On each end of a rover's tilt shaft, a bracket holds one camera of a stereo pair. The camera slides sideways on it to change the baseline.

Datum: tilt axis; y = 0 is the end face of the shaft's hub, y outward, z up.
- Hub: 44 mm diameter, a 17.7 mm pilot 4 mm long, and four M3 threads on a 35 mm circle, at 45 degrees to z.
- Camera carrier: its foot, 45 mm wide and 54 long in y, rests at z -75. Its centre moves from y 36 to y 86. Below the foot it has two 5 mm pins, 45 mm apart in y, and two M4 threads between them, clamped from below.
- Camera: its housing is centred over the carrier, 64 mm wide in y, and reaches 27 mm above and below the tilt axis.
- When moved, the camera must not turn about z by more than 0.1 degrees.
- Load: 11 N at the carrier, with the heaviest lens.
- A hood ends 4 mm inside the hub's face, so nothing may reach inward of y = 0.
- Needed each year: 10.

The carrier hangs below and outside the hub, so an L of sheet is enough: an upright leg and a shelf, with one bend outward. Nothing then lies inward of the hub's face.

Stiffness sets the gauge. At full reach, y 87 with the shorter hub asked for below, 11 N × 87 mm = 0.96 N m bends the leg. In 4 mm 5052-H32 it leans by roughly 0.15 degrees, and 3 mm would lean 2.4 times as far. The leg widens from a 48 mm round head to 80 mm at the bend, where it also carries the shelf.

The shelf's top is at z -75 and it reaches y 119. Its slot is 100 mm long: 50 of travel, 45 between the pins and 5 for a pin. It is milled after bending, as it starts only 3 mm from the bend, which would pull a finished slot out of shape. It is drawn 5.03 mm wide, and its finished width is held between 5.02 and 5.035 mm: at most 0.035 mm of play over 45 mm lets the camera sit 0.045 degrees askew either way, so a move turns it by no more than 0.09 degrees. A slot of 5.05 mm would let it turn by 0.13 degrees, over the 0.1 allowed.

An 18 mm hole fits over the hub's pilot. The four M3 screws are countersunk, as the camera comes within 1 mm of the leg. With the brief's hub, its side at y 36 would be at y 4, which is the leg's outer face: no gap would be left, and a bend half a degree too tight takes 0.9 mm at the leg's top. So the hub's designer is asked to make the hub 1 mm shorter, with its pilot still 4 mm long, and the slot and the shelf's end are drawn 1 mm further out from the hub's face to suit. The camera's centre then moves from y 37 to y 87, which gives the same baselines, and the hood is still 3 mm clear. No bracket is made until the shorter hub is agreed: on the brief's hub, every baseline would be 2 mm too long. The bend may be half a degree too tight at most, which leaves 0.1 mm; a tighter one is opened before the slot is milled.

CAD program (OpenSCAD, mm):

```openscad
// Camera bracket. About the tilt axis, with y = 0 on the hub's face; the slot in its shelf sets the baseline.

$fn = 96;
eps = 0.01;
overlap = 1;  // how far the plate and the shelf run into the folded strip

HEAVY = 4;  // sheet gauge
BEND_R = 5;
CLEAR = 3.4;  // ISO 273 clearance hole for M3
SINK = 2.24;  // ISO 10642 head, in thread diameters
PIN_PLAY = 0.03;  // the slot's finished width is held between 5.02 and 5.035
HEAD_BORE = 18;
TILT_HUB_PCD = 35;
BRACKET_Y = 63;  // the face of the shortened hub, from the middle between the cameras; it leaves 1 mm beside the camera
BRACKET_L = 80;
BRACKET_DROP = 79;
BRACKET_REACH = 182;
BRACKET_R = 24;
BASELINES = [200, 300];
RISER_PIN = 5;
RISER_PINS = [-22.5, 22.5];
BRACKET_SLOT = (BASELINES[1] - BASELINES[0]) / 2 + RISER_PINS[1] - RISER_PINS[0] + RISER_PIN;
BRACKET_SLOT_Y = (BASELINES[0] + BASELINES[1]) / 4 - BRACKET_Y;

reach = BRACKET_REACH - BRACKET_Y;
half = BRACKET_L / 2;
knee = 16 - BRACKET_DROP;
shelf_r = 5;
shelf_y = 20;  // end of the folded strip

function arc(centre, r, from, to, n = 24) =
    [for (i = [0 : n]) let (a = from + (to - from) * i / n) centre + r * [cos(a), sin(a)]];

// The section of the folded strip, with y to the right and z up.
module folded() {
    outer_r = BEND_R + HEAVY;
    centre = [outer_r, outer_r - BRACKET_DROP];
    polygon(concat(
        [[0, knee]],
        arc(centre, outer_r, 180, 270),
        [[shelf_y, -BRACKET_DROP], [shelf_y, HEAVY - BRACKET_DROP]],
        arc(centre, BEND_R, 270, 180),
        [[HEAVY, knee]]
    ));
}

module plate() {
    difference() {
        union() {
            circle(r = BRACKET_R);
            polygon([
                [-half, knee - overlap], [half, knee - overlap], [half, knee],
                [BRACKET_R, 0], [-BRACKET_R, 0], [-half, knee]
            ]);
        }
        circle(d = HEAD_BORE);
    }
}

module shelf() {
    hull() {
        translate([-half, shelf_y - overlap])
            square([BRACKET_L, overlap]);
        for (x = [-1, 1])
            translate([x * (half - shelf_r), reach - shelf_r])
                circle(r = shelf_r);
    }
}

module slot(length, width) {
    hull()
        for (y = [-1, 1])
            translate([0, y * (length - width) / 2])
                circle(d = width);
}

// Sunk from z = 0 downwards.
module countersunk(d, depth) {
    sink = (SINK * d - CLEAR) / 2;
    translate([0, 0, -depth])
        cylinder(h = depth + eps, d = CLEAR);
    translate([0, 0, -sink])
        cylinder(h = sink + eps, r1 = CLEAR / 2, r2 = SINK * d / 2 + eps);
}

module bracket() {
    difference() {
        union() {
            rotate([90, 0, 90])
                linear_extrude(BRACKET_L, center = true)
                    folded();
            translate([0, HEAVY, 0])
                rotate([90, 0, 0])
                    linear_extrude(HEAVY)
                        plate();
            translate([0, 0, -BRACKET_DROP])
                linear_extrude(HEAVY)
                    shelf();
        }
        translate([0, BRACKET_SLOT_Y, -BRACKET_DROP - eps])
            linear_extrude(HEAVY + 2 * eps)
                slot(BRACKET_SLOT, RISER_PIN + PIN_PLAY);
        for (a = [45 : 90 : 315])
            translate([TILT_HUB_PCD / 2 * cos(a), HEAVY, TILT_HUB_PCD / 2 * sin(a)])
                rotate([-90, 0, 0])
                    countersunk(3, 2 * HEAVY);
    }
}

bracket();
```
